A clear end door on a robot cell hangs on three surface hinges. The door's face stands proud of the post, so each hinge's fixed leaf needs something beneath it.

- The door is 12 mm thick and closes 3 mm in front of the post. Both leaves must lie in one plane.
- Hinge leaf: 62 mm long, two M5 screws 38 mm apart.
- Post: two M6 threads 96 mm apart, centred on the leaf and in line with its screws.
- The door weighs 22 kg. Its centre is 520 mm from the hinge pin, and the outer hinges are 880 mm apart.
- It is opened several times a day, in a machine hall.
- Quantity: 90 a year.

Door and gap add up to 12 + 3 = 15 mm, and that fixes the block's thickness. The rest is a piece of flat 6061-T6 bar, 20 mm wide and 120 mm long, sawn, drilled and tapped. Bare aluminium is good enough indoors.

Two M5 threads 38 mm apart run through the full 15 mm, more than the leaf's screws need. The Ø6.6 holes for the post's screws lie 48 mm from the middle. The leaf ends at 31 mm, so the screw heads stay clear of it and the block can be fixed before the hinge.

When the door stands open, its weight pulls the top block outward with 22 × 9.81 × 520 / 880 = 128 N. Even if one block carried the whole 216 N of weight as well, its two M6 screws would hold it easily.

The part in build123d (millimetres):

```python
"""Hinge block."""

from types import SimpleNamespace as Sizes
from build123d import *

PITCH = {2.5: 0.45, 3: 0.5, 4: 0.7, 5: 0.8, 6: 1, 8: 1.25, 10: 1.5, 12: 1.75}  # ISO 261
TAP_DRILL = {2.5: 2.05, 3: 2.5, 4: 3.3, 5: 4.2, 6: 5, 8: 6.8, 10: 8.5, 12: 10.2}
CLEAR = {2.5: 2.9, 3: 3.4, 4: 4.5, 5: 5.5, 6: 6.6, 8: 9, 10: 11, 12: 13.5}  # ISO 273
LEAD = 0.5  # lead-in chamfer
END_DOOR = Sizes(y=(-515, 515), z=(850, 2355), thick=12, gap=3, hinge_y=520, hinges=(1163, 1603, 2043), lock_y=-498, locks=(1160, 2047))
HINGE = Sizes(long=62, leaf=26, thick=5, knuckle=13, holes=38, reach=17)


def section(*points, lead=LEAD):
    """Half the section of a round piece through (diameter, z), its outside corners chamfered."""
    ring = [Vector(d / 2, z) for d, z in points]
    sense = sum(a.cross(b).Z for a, b in zip(ring, ring[1:] + ring[:1]))
    outline = []
    for a, b, c in zip(ring[-1:] + ring[:-1], ring, ring[1:] + ring[:1]):
        size = min(lead, (b - a).length * 0.4, (c - b).length * 0.4)
        if size >= 0.1 and b.X > 0 and (b - a).cross(c - b).Z * sense > 0 and abs((b - a).normalized().dot((c - b).normalized())) < 0.01:
            outline += [b + (a - b).normalized() * size, b + (c - b).normalized() * size]
        else:
            outline.append(b)
    return Face(Wire.make_polygon([(p.X, 0, p.Y) for p in outline]))


def round_solid(*points):
    return Solid.revolve(section(*points, lead=0), 360, Axis.Z)


def rod(d, z0, z1, mode=Mode.ADD):
    add(Solid.make_cylinder(d / 2, abs(z1 - z0), Plane((0, 0, min(z0, z1)))), mode=mode)


def block(x, y, z, mode=Mode.ADD):
    add(Solid.make_box(*(abs(b - a) for a, b in (x, y, z)), Plane((min(x), min(y), min(z)))), mode=mode)


def hole(d, depth):
    rod(d, -depth, 0, Mode.SUBTRACT)


def tapped(size, depth, through=False):
    """A thread, plain at its major diameter; a blind one is drilled three pitches deeper."""
    pilot = [] if through else [(TAP_DRILL[size], -depth), (TAP_DRILL[size], -depth - 3 * PITCH[size])]
    add(round_solid((0, 0), (size, 0), (size, -depth), *pilot, (0, pilot[-1][1] if pilot else -depth)), mode=Mode.SUBTRACT)


thick = END_DOOR.thick + END_DOOR.gap
with BuildPart() as part:
    block((-10, 10), (-60, 60), (0, thick))
    with Locations((0, 48, thick), (0, -48, thick)):
        hole(CLEAR[6], thick)
    with Locations([(0, way * HINGE.holes / 2, thick) for way in (1, -1)]):
        tapped(5, thick, through=True)

result = part.part
```
